Covers the joints and leads behind a servo motor's winding before potting, and holds two sockets for the cables. Heights are from the core's rear face; 0° points to the connectors.

- Housing bore 88.4 mm; a 52 mm potting mandrel stays free in the middle.
- Terminals and leads reach 14.2 mm.
- Terminal blocks, 11 mm wide, face outward at -82.5°, 37.5° and 157.5°, among others; beside them the core's face is bare from 39 mm out along the tooth, as far as 7.4 mm to either side of its middle.
- Sockets, 11 mm long, stand at radius 33 mm with their backs 19.3 mm up: 6 x 11.4 mm at -22.5°, 6 x 8.4 mm at +22.5°. Wires enter from below.
- A casting behind leaves room to 24 mm between radii 26 and 39 mm, but for three ribs, up to 4 mm wide, at 0° and ±120°, which reach down to 19.7 mm; further out to 18 mm. In the middle its bearing boss, 48 mm across, comes down to 11.7 mm.
- Epoxy, poured from the core's front with this end down, reaches 9 mm at the edges. 150 °C, 460 V. 5,000 a year.

The leads need a cover that also sets the sockets' place, since plugs must find them through another part. One PPS-GF40 moulding does both, and stands the heat and the voltage.

It is a ring, 52.6 mm inside and 88 mm outside, which leaves 0.2 mm to the housing and 0.3 mm to the mandrel. The ring can shift by 0.2 mm, so a 52 mm bore would foul the mandrel by as much; this one still clears it by 0.1 mm. Its 1.2 mm floor starts at 15.2 mm, 1 mm over the highest lead. Rims drop from both edges to 9 mm, where they meet the resin.

Three pairs of legs stand on the core, each pair astride a terminal block with about 0.2 mm a side, since the legs taper toward the core. They set height and angle together, without a fastener. With this end down for the pour, though, nothing holds the guard up: the potting fixture must press it against the core until the epoxy has set, and seal its gaps to the housing and to the mandrel, 0.2 and 0.3 mm wide, or the epoxy runs out.

Two towers rise to 23 mm, under the 24 mm limit, and clear the rib at 0° by over 3 mm. Each holds its socket on a ledge at 19.3 mm and is hollow below, so that the wires can turn upward. All of it draws along the axis, so the mould needs no slides; it parts at the top of the floor.

The model, in CadQuery:

```python
"""Lead guard. A lid over the winding's connections, with a tower for each socket; its legs straddle three bobbins' pockets. Origin: the core's rear face."""

import cadquery as cq
from math import radians, tan

REGISTER_D = 88.4
CAST_R = 1.5
STATOR_BORE = 52
TEETH = 12
FIRST_TOOTH = 7.5
YOKE_X = 38.9
BOBBIN_PLAY = 0.1
TERMINAL_T = 1
TERMINAL_W = 3.6
POCKET_Y = 2.8
POCKET_WALL = 0.9
GUARD_T, GUARD_AT, GUARD_RIM_AT, GUARD_PLAY, GUARD_DRAFT, LEG_T, LEG_TEETH = 1.2, 15.2, 9, 0.2, 0.6, 1.5, (3, 7, 11)  # floor and rims, behind the core
MANDREL_PLAY = 0.3  # round the potting mandrel, which is as wide as the stator's bore; more than GUARD_PLAY, by which the guard can shift
POWER_PLUG = (4.2, 9.6)
SENSOR_PLUG = (4.2, 6.6)
PLUG_R = 0.8
TOWER_R = 33
TOWER_ANGLE = 22.5
TOWER_H = 23
SOCKET_SEAT = 19.3
SOCKET_WALL = 0.9
PITCH = 360 / TEETH
BOBBIN_BACK = YOKE_X - BOBBIN_PLAY
POCKET_X = BOBBIN_BACK + TERMINAL_T / 2
POCKET_BOSS = POCKET_Y + TERMINAL_W / 2 + POCKET_WALL
GUARD_R = REGISTER_D / 2 - GUARD_PLAY


def lean(height, angle):
    return height * tan(radians(angle))


TOWERS = [(POWER_PLUG, -TOWER_ANGLE), (SENSOR_PLUG, TOWER_ANGLE)]
TOOTH_ANGLES = [FIRST_TOOTH - k * PITCH for k in range(TEETH)]  # U, W and V in turn


def socket_prism(plug, grow, height, angle=0):
    """The outline of a stator socket, grown all round; it stands on z = 0."""
    wall = SOCKET_WALL + grow
    outline = cq.Sketch().rect(plug[0] + 2 * wall, plug[1] + 2 * wall).vertices().fillet(PLUG_R + wall).reset()
    return cq.Workplane("XY").placeSketch(outline).extrude(height, taper=angle)


def towers(grow, start, end, taper=0):
    """That prism for both sockets, each where it stands."""
    return [
        socket_prism(plug, grow, end - start, taper).translate((TOWER_R, 0, start)).rotate((0, 0, 0), (0, 0, 1), angle)
        for plug, angle in TOWERS
    ]


def tower_cores():
    """The hollows under the sockets' seats, in which the leads turn upward."""
    return towers(BOBBIN_PLAY, GUARD_AT, SOCKET_SEAT - GUARD_T, 1)


bore, top, slant = STATOR_BORE / 2 + MANDREL_PLAY, GUARD_AT + GUARD_T, lean(GUARD_AT + GUARD_T - GUARD_RIM_AT, GUARD_DRAFT)
walls = towers(GUARD_T, top, TOWER_H, 1)
hollows = [
    *towers(BOBBIN_PLAY / 2, SOCKET_SEAT, TOWER_H, -1),
    *towers(-SOCKET_WALL, top, SOCKET_SEAT),
    *tower_cores(),
]

# floor and rims, rounded where they meet under the floor
guard = (
    cq.Workplane("XZ")
    .polyline([
        (bore, top),
        (bore + slant, GUARD_RIM_AT),
        (bore + GUARD_T, GUARD_RIM_AT),
        (bore + GUARD_T + slant, GUARD_AT),
        (GUARD_R - GUARD_T - slant, GUARD_AT),
        (GUARD_R - GUARD_T, GUARD_RIM_AT),
        (GUARD_R - slant, GUARD_RIM_AT),
        (GUARD_R, top),
    ])
    .close()
    .revolve(360, (0, 0), (0, 1))
    .edges(cq.selectors.BoxSelector((-1, -1, GUARD_AT - 0.1), (1, 1, GUARD_AT + 0.1)))
    .fillet(CAST_R / 3)
)

# a pair of legs astride the x axis
leg_x = (POCKET_X + GUARD_R - GUARD_T) / 2
leg_y = POCKET_BOSS + BOBBIN_PLAY + LEG_T / 2
legs = (
    cq.Workplane("XY", origin=(0, 0, GUARD_AT))
    .pushPoints([(leg_x, leg_y), (leg_x, -leg_y)])
    .rect(GUARD_R - GUARD_T - POCKET_X, LEG_T)
    .extrude(-GUARD_AT, taper=GUARD_DRAFT)
)
for k in LEG_TEETH:
    guard = guard.union(legs.rotate((0, 0, 0), (0, 0, 1), TOOTH_ANGLES[k]))

for wall in walls:
    guard = guard.union(wall)
for hollow in hollows:
    guard = guard.cut(hollow)

result = guard
```
